Please design the base of a table-top SCARA arm, 1,200 a year. It carries the shoulder joint and houses its motor. Datum: shoulder axis at table level, y to the rear, z up, mm.

- Table: M8 bolts at x ±75, y -36 and 114; Ø6 dowels at x ±75, y -60.
- Reducer: Ø70 spigot, 3 deep, seated at z 186; twelve M3 on Ø62, put in from below.
- Motor adapter: Ø52 spigot, Ø88 flange against z 176, four M4 on Ø78. The 60 mm square motor hangs to z 66.
- Arm: turns ±140° with its underside at z 187, open to Ø107 round the joint. Its stop block, down to z 178, meets two M8 screws at radius 88, 153.5° either side of the front.
- Rear panel: on y 143, M4 at x ±47.5, z 28, 83.5, 105 and 144.
- A plate closes the underside.
- Earth: the motor runs on 200 V, so the housing's earth terminal is held by an M4 from below at x 0, y 110, against z 162. This seat stays free of paint.
- Zero: with the arm to the front, the 2 mm notch in its rear rim stands at x 0, y 61.5. The base's top needs a mark in line with it.
- Mark screw: a slotted M4 x 5 pan head on the neck's front, at x 0, z 173.

Loads: 110 N m tilting, 96 N m about the axis. Room: 200 wide.

This is a hollow housing with accurate seats at its top, so it is cast in A356 in a gravity die and then milled. The yearly number pays for the die. Walls are 7 mm thick, with 1.5° draft on the flanks; the rear wall grows from 6 mm at the foot to 10 mm at the top, by the core's draft.

Reducer and adapter share one 10 mm floor, from z 176 to 186. The M3 holes run straight through it, so the screws go in from inside. The neck ends at z 185, 2 mm below the turning arm, and only the reducer's seat rises into the arm's opening.

The foot is 170 mm wide and 10 mm thick. Tilting sideways about its edge, 110 N m pulls each far bolt with 110 / (2 × 0.16) = 340 N, little for an M8. The bolt holes are slots.

The top is only 7 mm thick, so Ø16 bosses beneath it give the M8 stop screws 12 mm of metal. An 85 x 134 mm rear window gives access to the motor and leaves a rim for the panel's screws.

CAD program (FreeCAD, mm):

```python
"""Base."""

import math

import FreeCAD as App
import Part
from FreeCAD import Vector

J1_RANGE = 140
DRAFT = 1.5
CAST_STOCK = 1.5
CAST_FILLET = 1.5
EDGE_BREAK = 0.4  # on the castings' milled edges that a hand meets
BASE_HALF, BASE_REAR, BASE_TOP, BASE_WALL, BASE_EDGE, BASE_BOW = 64, 143, 176, 7, 7, 280
BASE_FRONT = [(-88, 0), (-87, 24), (-84, 80), (-76, 128), (-55, 163), (-8, BASE_TOP)]
FOOT_HALF, FOOT_HIGH, FOOT_CORNER, FOOT_COVE, FOOT_EDGE = 85, 10, 9, 4, 1.5
FOOT_PITCH, FOOT_SLOT_Y, FOOT_SLOT = 150, -36, (19, 10)  # M8 bolts on 150 x 150
SPOT_FACE, SPOT_FACE_Z = (25, 16), 9
FOOT_SLOTS = [(side * FOOT_PITCH / 2, FOOT_SLOT_Y + k * FOOT_PITCH) for side in (-1, 1) for k in (0, 1)]
DOWEL_D, DOWELS = 6, [(side * FOOT_PITCH / 2, -60) for side in (-1, 1)]
NECK_R, NECK_TOP, NECK_ROOT, NECK_BLEND = 54, 185, 150, 7
MARK_WIDE = 10
MARK_FRONT = -62
MARK_BLEND = 2
MARK_SCREW_Z = 173
SEAT_R, SEAT_TOP, SEAT_UNDER, SEAT_BORE, SEAT_UNDER_R = 46, 189, 176, 52, 44.5
BOTTOM_RIM, BOTTOM_CORNER, BOTTOM_RECESS = 4, 9, 4.5
BOTTOM_SCREWS = [(side * 55, y) for side in (-1, 1) for y in (-20, 105)]
WINDOW_HALF, WINDOW_Z = 42, (19, 152)
BASE_EARTH, BASE_EARTH_Z = (0, 110), 162
ZERO_WIDE = 2
ZERO_DEEP = 0.5
BASE_ZERO = (64, 72)
PANEL_SCREW_X = 47.5
PANEL_SCREWS = [(side * PANEL_SCREW_X, 28) for side in (-1, 1)]
BOX_SCREWS = [(side * PANEL_SCREW_X, z) for side in (-1, 1) for z in (105, 144)]
BATTERY_Z = 83.5
HATCH_SCREWS = [(side * PANEL_SCREW_X, BATTERY_Z) for side in (-1, 1)]
J1_GEAR = dict(ring=90, ring_pcd=84, ring_seal=77, spline=70, spline_pcd=62, spline_seal=55, cup=51, long=34, hub=26, hub_z=(-6, 14), ratio=80)
GEAR_BOLTS = 12
GEAR_SPIGOT = 3
ADAPTER_PCD = 78
J1_STOP_R = 88
STOP_OVERRUN = 2
STOP_HEAD = 13
STOP_BOSS_R = 8
STOP_BLOCK = (30, 16, 14)
STOP_PAD = (22, 8, 3)
PITCH = {3: 0.5, 4: 0.7, 5: 0.8, 6: 1, 8: 1.25}
CLEAR = {3: 3.4, 4: 4.5, 5: 5.5, 6: 6.6}
LEAD_IN = 0.5
UP, DOWN = Vector(0, 0, 1), Vector(0, 0, -1)


def slope(degrees):
    return math.tan(math.radians(degrees))


def polar(radius, degrees, centre=(0, 0)):
    return centre[0] + radius * math.cos(math.radians(degrees)), centre[1] + radius * math.sin(math.radians(degrees))


def circle_of(pcd, count, start=0, centre=(0, 0)):
    return [polar(pcd / 2, start + 360 * k / count, centre) for k in range(count)]


def level(points, z):
    return [(x, y, z) for x, y in points]


def stop_angle(radius):
    """From the end of a joint's range to its stop screw."""
    return STOP_OVERRUN + math.degrees(math.asin((STOP_BLOCK[1] / 2 + STOP_PAD[2] + STOP_HEAD / 2) / radius))


ADAPTER_SCREWS = circle_of(ADAPTER_PCD, 4, 22.5)
J1_STOPS = [polar(J1_STOP_R, -90 + side * (J1_RANGE + stop_angle(J1_STOP_R))) for side in (-1, 1)]
MARK_SCREW = (0, MARK_FRONT + (MARK_SCREW_Z - NECK_ROOT) * slope(DRAFT), MARK_SCREW_Z)


def holes(places, d, deep, way=DOWN):
    return [Part.makeCylinder(d / 2, deep, Vector(*place), way) for place in places]


def tapped(places, d, deep, way=DOWN):
    """Blind tapped holes: the tap drill goes three pitches deeper."""
    return holes(places, d, deep, way) + holes(places, d - PITCH[d], deep + 3 * PITCH[d], way)


def seat(places, d, deep, way=DOWN):
    """A bore with a lead-in."""
    return holes(places, d, deep, way) + [Part.makeCone(d / 2 + LEAD_IN, d / 2, LEAD_IN, Vector(*place), way) for place in places]


def cones(points, z0, r0, z1, r1):
    """Upright cones, each with its seam on the side away from the middle of the base."""
    return [
        Part.makeCone(r0, r1, z1 - z0, Vector(x, y, z0), UP).rotated(Vector(x, y, 0), UP, 180 if x < 0 else 0)
        for x, y in points
    ]


def outline(arcs, z=0):
    """A closed wire of arcs (centre, radius, from, to) and the straight lines between them."""
    edges = []
    for k, (centre, radius, first, last) in enumerate(arcs):
        old_centre, old_radius, _, old_last = arcs[k - 1]
        end = Vector(*polar(old_radius, old_last, old_centre), z)
        start = Vector(*polar(radius, first, centre), z)
        if (start - end).Length > 1e-6:
            edges.append(Part.makeLine(end, start))
        edges.append(Part.makeCircle(radius, Vector(*centre, z), UP, first, last))
    return Part.Wire(edges)


def rounded_rectangle(wide, high, corner, z=0):
    x, y = wide / 2 - corner, high / 2 - corner
    return outline([((x, y), corner, 0, 90), ((-x, y), corner, 90, 180), ((-x, -y), corner, 180, 270), ((x, -y), corner, 270, 360)], z)


def drafted(size, corner, high, draft):
    """A rounded block that has this size at its foot and shrinks by the draft."""
    inset = high * slope(draft)
    foot = rounded_rectangle(*size, corner)
    head = rounded_rectangle(size[0] - 2 * inset, size[1] - 2 * inset, corner - inset, high)
    return Part.makeLoft([foot, head], True, True)


def slot(x, y, size, z, high):
    """A slot along y."""
    long, wide = size
    reach = (long - wide) / 2
    wire = outline([((x, y + reach), wide / 2, 0, 180), ((x, y - reach), wide / 2, 180, 360)], z)
    return Part.Face(wire).extrude(Vector(0, 0, high))


def zero_line(x, ys, z):
    """A zero mark along y in a level face."""
    return slot(x, sum(ys) / 2, (abs(ys[1] - ys[0]) + ZERO_WIDE, ZERO_WIDE), z - ZERO_DEEP, 2 * ZERO_DEEP)


def middle(edge):
    return edge.valueAt(edge.getParameterByLength(edge.Length / 2))


def sharp_edges(solid, inner=False):
    """The edges at which two faces meet in an outer, or an inner, corner."""
    normals = {}
    for face in solid.Faces:
        surface = face.Surface
        for edge in face.Edges:
            if edge.Degenerated:
                continue
            u, v = surface.parameter(middle(edge))
            normals.setdefault(edge.hashCode(), (edge, []))[1].append(face.normalAt(u, v))
    sharp = []
    for edge, pair in normals.values():
        if pair[0].dot(pair[-1]) < 0.95:
            aside = (pair[0] - pair[-1]).normalize() * 0.05
            if solid.isInside(middle(edge) + aside, 1e-6, False) == inner:
                sharp.append(edge)
    return sharp


def round_room(room, low, top):
    """Rounds a room's edges between two heights, which are the casting's inside corners."""
    return room.makeFillet(CAST_FILLET, [e for e in sharp_edges(room) if low + 0.1 < middle(e).z < top - 0.1])


def faces_at(solid, z):
    """The level faces at this height."""
    return [
        f for f in solid.Faces
        if isinstance(f.Surface, Part.Plane) and abs(f.Surface.Axis.z) > 0.99999 and abs(f.CenterOfMass.z - z) < 0.01
    ]


def base_plan(half, inset, corner, z=0):
    """An outline with the base's bowed front and straight rear."""
    axis_y, bow = BASE_FRONT[0][0] + BASE_BOW, BASE_BOW - inset
    x, rear = half - corner, BASE_REAR - inset - corner
    front = axis_y - math.sqrt((bow - corner) ** 2 - x ** 2)
    turn = math.degrees(math.asin(x / (bow - corner)))
    return outline([
        ((x, rear), corner, 0, 90),
        ((-x, rear), corner, 90, 180),
        ((-x, front), corner, 180, 270 - turn),
        ((0, axis_y), bow, 270 - turn, 270 + turn),
        ((x, front), corner, 270 + turn, 360),
    ], z)


def base_bow(inset):
    """The bowed front, which rolls over into the top."""
    (front, _), (crest, _) = BASE_FRONT[0], BASE_FRONT[-1]
    foot, knee, *roll = [(crest + (y - crest) * (1 - inset / (crest - front)), z * (1 - inset / BASE_TOP)) for y, z in BASE_FRONT]
    lean, axis_y, low = (knee[0] - foot[0]) / knee[1], front + BASE_BOW, -2 * CAST_STOCK

    def beside(points):
        """The profile stands on the -x side of the axis."""
        return [Vector(y - axis_y, axis_y, z) for y, z in points]

    curve = Part.BSplineCurve()
    curve.interpolate(Points=beside([knee, *roll]), InitialTangent=Vector(lean, 0, 1), FinalTangent=Vector(1, 0, 0))
    rest = Part.makePolygon(beside([roll[-1], (axis_y, roll[-1][1]), (axis_y, low), (foot[0] + low * lean, low), knee]))
    profile = Part.Face(Part.Wire([curve.toShape(), *rest.Edges]))
    return profile.revolve(Vector(0, axis_y, 0), UP, 180)


def base_skin():
    low, front = -CAST_STOCK, BASE_FRONT[0][0]
    half = [(FOOT_HALF + 20, low), (FOOT_HALF + 20, FOOT_HIGH), (BASE_HALF, FOOT_HIGH), (BASE_HALF - NECK_TOP * slope(DRAFT), FOOT_HIGH + NECK_TOP)]
    section = [Vector(x, BASE_REAR, z) for x, z in half + [(-x, z) for x, z in half[::-1]]]
    skin = Part.Face(Part.makePolygon(section + section[:1])).extrude(Vector(0, front - 10 - BASE_REAR, 0))
    skin = skin.makeFillet(FOOT_COVE, [e for e in skin.Edges if all(abs(abs(v.X) - BASE_HALF) < 1e-6 for v in e.Vertexes)])
    skin = skin.common(base_bow(0))
    skin = skin.makeFillet(BASE_EDGE, [e for e in sharp_edges(skin) if middle(e).z > FOOT_HIGH - 1 and abs(middle(e).x) < FOOT_HALF + 19])

    inset = 2 * FOOT_HIGH * slope(DRAFT)
    foot = Part.makeLoft([
        base_plan(FOOT_HALF, -1, FOOT_CORNER, low),
        base_plan(FOOT_HALF - inset, inset - 1, FOOT_CORNER - inset, low + 2 * FOOT_HIGH),
    ], True, True)
    skin = skin.cut(Part.makeBox(400, 400, FOOT_HIGH + 3, Vector(-200, -200, low)).cut(foot))

    skin = skin.fuse(cones([(0, 0)], NECK_ROOT, NECK_R + (NECK_TOP - NECK_ROOT) * slope(DRAFT), NECK_TOP, NECK_R)[0])
    skin = skin.makeFillet(NECK_BLEND, [e for e in sharp_edges(skin, inner=True) if NECK_ROOT < middle(e).z < NECK_TOP - 1])
    skin = skin.fuse(cones([(0, 0)], NECK_TOP, SEAT_R + 0.5, SEAT_TOP + CAST_STOCK, SEAT_R)[0])
    skin = skin.makeFillet(CAST_FILLET, [e for e in sharp_edges(skin, inner=True) if abs(middle(e).z - NECK_TOP) < 1e-3])

    mark = drafted((MARK_WIDE, 14), 2, NECK_TOP - 0.5 - NECK_ROOT, DRAFT)
    skin = skin.fuse(mark.translated(Vector(0, MARK_FRONT + 7, NECK_ROOT)))
    skin = skin.makeFillet(MARK_BLEND, [e for e in sharp_edges(skin, inner=True) if middle(e).z < NECK_TOP - 1])
    return skin.makeFillet(FOOT_EDGE, [e for e in sharp_edges(skin) if FOOT_HIGH / 2 < middle(e).z < FOOT_HIGH + 1])


def base_room():
    low, half, rear = -CAST_STOCK, BASE_HALF - BASE_WALL, BASE_REAR - BASE_WALL + 1
    sections = []
    for high in (0, NECK_TOP):
        x, y, z = half - high * slope(DRAFT), rear - high * slope(DRAFT), low + high
        sections.append(Part.makePolygon([Vector(x, y, z), Vector(-x, y, z), Vector(-x, -y, z), Vector(x, -y, z), Vector(x, y, z)]))
    room = Part.makeLoft(sections, True, True).common(base_bow(BASE_WALL))
    room = room.makeFillet(FOOT_COVE, [e for e in sharp_edges(room) if middle(e).z > 0])
    room = room.fuse(cones([(0, 0)], NECK_ROOT - 20, SEAT_UNDER_R + 3, SEAT_UNDER - 1, SEAT_UNDER_R + 1.5)[0])
    room = room.fuse(cones([(0, 0)], SEAT_UNDER - 1, SEAT_BORE / 2 - 1, SEAT_TOP + CAST_STOCK, SEAT_BORE / 2 - 1.8)[0])
    bosses = [
        *cones(BOTTOM_SCREWS, BOTTOM_RECESS - CAST_STOCK, 5, BASE_TOP, 8),
        *cones(J1_STOPS, BASE_TOP - 12, STOP_BOSS_R, BASE_TOP, STOP_BOSS_R + 1),
        *cones([BASE_EARTH], BASE_EARTH_Z, 6, BASE_TOP, 7),
    ]
    for boss in bosses:
        room = room.cut(boss)
    return round_room(room, low, SEAT_TOP)


def base_window():
    window = drafted((2 * WINDOW_HALF + 1, WINDOW_Z[1] - WINDOW_Z[0] + 1), 5, 14, 3)
    window.Placement = App.Placement(Vector(0, BASE_REAR, sum(WINDOW_Z) / 2), App.Rotation(Vector(1, 0, 0), 90))
    return window


def bottom_outline(play):
    return base_plan(BASE_HALF - BOTTOM_RIM - play, BOTTOM_RIM + play, BOTTOM_CORNER - play)


base = base_skin().cut(base_room()).cut(base_window())
base = base.cut(Part.makeBox(400, 400, 10, Vector(-200, -200, -10)))
base = base.cut(Part.Face(bottom_outline(0)).extrude(Vector(0, 0, BOTTOM_RECESS)))
for tool in [
    *(slot(x, y, FOOT_SLOT, 0, FOOT_HIGH + 1) for x, y in FOOT_SLOTS),
    *holes(level(DOWELS, 0), DOWEL_D, FOOT_HIGH + 1, UP),
    *(slot(x, y, SPOT_FACE, SPOT_FACE_Z, FOOT_COVE / 2) for x, y in FOOT_SLOTS),
]:
    base = base.cut(tool)

milled = [e for f in faces_at(base, 0) for e in f.Edges]
milled += [e for f in faces_at(base, SPOT_FACE_Z) for w in f.Wires if not w.isSame(f.OuterWire) for e in w.Edges]
base = base.makeChamfer(EDGE_BREAK, milled)

for tool in [
    *tapped(level(BOTTOM_SCREWS, BOTTOM_RECESS), 4, 8, UP),
    *holes([(0, 0, SEAT_TOP + CAST_STOCK)], 2 * NECK_R, CAST_STOCK),
    *seat([(0, 0, SEAT_TOP)], J1_GEAR["spline"], GEAR_SPIGOT),
    *seat([(0, 0, SEAT_UNDER)], SEAT_BORE, SEAT_TOP - SEAT_UNDER, UP),
    *holes([(0, 0, SEAT_UNDER)], 2 * SEAT_UNDER_R, CAST_STOCK),
    *holes(level(circle_of(J1_GEAR["spline_pcd"], GEAR_BOLTS), SEAT_TOP), CLEAR[3], SEAT_TOP - SEAT_UNDER),
    *holes(level(ADAPTER_SCREWS, SEAT_TOP), 4, SEAT_TOP - SEAT_UNDER),
    *holes(level(J1_STOPS, BASE_TOP), 8, 13),
    zero_line(0, BASE_ZERO, BASE_TOP),
    *holes([(x, BASE_REAR, z) for x, z in PANEL_SCREWS + BOX_SCREWS + HATCH_SCREWS], 4, 12, Vector(0, -1, 0)),
    *tapped([MARK_SCREW], 4, 7, Vector(0, 1, -slope(DRAFT))),
    *tapped(level([BASE_EARTH], BASE_EARTH_Z), 4, 8.5, UP),
]:
    base = base.cut(tool)

result = base.removeSplitter()
Part.show(result)
```
